A vertical generator needs a body that joins its two end shields and holds the stator core, 290.08 mm across and 100 mm long, with its lower end 73 mm above the body's bottom face. The shields stand 246 mm apart and enter by 5 mm spigots of 289.94 mm, with six M8 screws on 307 mm below and eight M6 on 304 mm above; a 289.4 mm baffle sits just above the lower spigot. The air gap inside is only 1.5 mm, the core reacts 130 N m, up to 5 kN pulls lengthwise when the set is lifted, and the leads leave through a 22 mm hole 216 mm up, behind a terminal bracket welded to the outside.

A small air gap means that core and both shields must share one axis, so I want a plain tube bored right through. Twelve inch steel pipe, 323.85 mm outside with a 22 mm wall, is sawn to length and bored to 290 mm. The finished bores are cut in line only after the bracket is welded on, because the weld would distort them.

The remaining wall is 17 mm thick. It takes the M8 and M6 threads straight into its ends, with at least 4 mm of steel either side, so no flanges are needed.

The core is a press fit and goes in from above until it meets a land, where the bore narrows to 288 mm. The land stops 14 mm above the bottom face, which leaves room for spigot and baffle. An 8 mm hole level with the core's middle takes a set screw that keeps the core from turning if the press fit slips.

CAD program (FreeCAD, mm):

```python
"""Frame. Bored all through; the core is pressed down onto the land."""

import FreeCAD as App
import Part
from FreeCAD import Vector

FRAME_D, FRAME_BORE = 323.85, 290  # 12 inch pipe with a 7/8 inch wall
FRAME_Z = 697
FRAME_TOP = 943
WINDOWS = 6
WINDOW_START = -93.5
EYE_START = -80
FRAME_LAND_D = 288
FRAME_RECESS = 14
TIE_CIRCLE = 307
TIE_START = WINDOW_START + 180 / WINDOWS
TIE_THREAD = 20
TOP_CIRCLE, TOP_SCREWS, TOP_THREAD = 304, 8, 15
TOP_START = EYE_START + 180 / TOP_SCREWS
CORE_Z = 770
CORE_LENGTH = 100
LOCK_TURN = 90
CORE_KEY_Z = CORE_Z + CORE_LENGTH / 2
BOX_TURN = 173
BOX_Z = 895
LEAD_Z = 18
LEAD_HOLE_D = 22
PITCH = {4: 0.7, 5: 0.8, 6: 1, 8: 1.25, 10: 1.5, 12: 1.75, 16: 2, 20: 2.5}
FLIP = App.Placement(Vector(0, 0, 0), App.Rotation(Vector(1, 0, 0), 180))


def up(z, turn=0):
    return App.Placement(Vector(0, 0, z), App.Rotation(Vector(0, 0, 1), turn))


def circle_of(count, d, z=0, start=0, down=False):
    """Places evenly round the shaft; down: their Z points to the floor."""
    out = App.Placement(Vector(d / 2, 0, 0), App.Rotation())
    return [up(z, start + 360 / count * k) * out * (FLIP if down else App.Placement()) for k in range(count)]


def radial(r, z, turn=0):
    """A place whose Z points away from the shaft."""
    return up(z, turn) * App.Placement(Vector(r, 0, 0), App.Rotation(Vector(0, 1, 0), 90))


def half_section(points, base=0):
    """A section to revolve about Z: corners (radius, height) or (radius, height, chamfer), with base moved to zero."""
    corners = []
    for before, (r, z, *edge), after in zip(points[-1:] + points[:-1], points, points[1:] + points[:1]):
        here = Vector(r, 0, z - base)
        if edge:
            for p in (before, after):
                corners.append(here + Vector(p[0] - r, 0, p[1] - z).normalize() * edge[0])
        else:
            corners.append(here)
    return Part.Face(Part.makePolygon(corners + corners[:1]))


def revolved(section):
    return section.revolve(Vector(0, 0, 0), Vector(0, 0, 1), 360)


def cut(shape, tool, places):
    return shape.cut([tool.transformed(place.toMatrix()) for place in places])


def through(d, depth):
    return Part.makeCylinder(d / 2, depth, Vector(0, 0, -depth))


def tapped(d, depth, beyond=3):
    """A blind thread, drilled so many pitches deeper."""
    core, floor = (d - PITCH[d]) / 2, -depth - beyond * PITCH[d]
    return revolved(half_section([(0, 0), (d / 2, 0), (d / 2, -depth), (core, -depth), (core, floor),
                                  (0, floor - 0.6 * core)]))


r, bore, land = FRAME_D / 2, FRAME_BORE / 2, FRAME_LAND_D / 2
frame = revolved(half_section([(bore, FRAME_Z, 0.5), (r, FRAME_Z, 0.5), (r, FRAME_TOP, 1), (bore, FRAME_TOP, 1), (bore, CORE_Z), (land, CORE_Z),
                               (land, FRAME_Z + FRAME_RECESS), (bore, FRAME_Z + FRAME_RECESS)], FRAME_Z))
frame = cut(frame, tapped(8, TIE_THREAD), circle_of(WINDOWS, TIE_CIRCLE, 0, TIE_START, down=True))
frame = cut(frame, tapped(6, TOP_THREAD), circle_of(TOP_SCREWS, TOP_CIRCLE, FRAME_TOP - FRAME_Z, TOP_START))
frame = cut(frame, through(LEAD_HOLE_D, 25), [radial(r + 1, BOX_Z + LEAD_Z - FRAME_Z, BOX_TURN)])
frame = cut(frame, through(8, 25), [radial(r + 1, CORE_KEY_Z - FRAME_Z, LOCK_TURN)])

result = frame
Part.show(result)
```
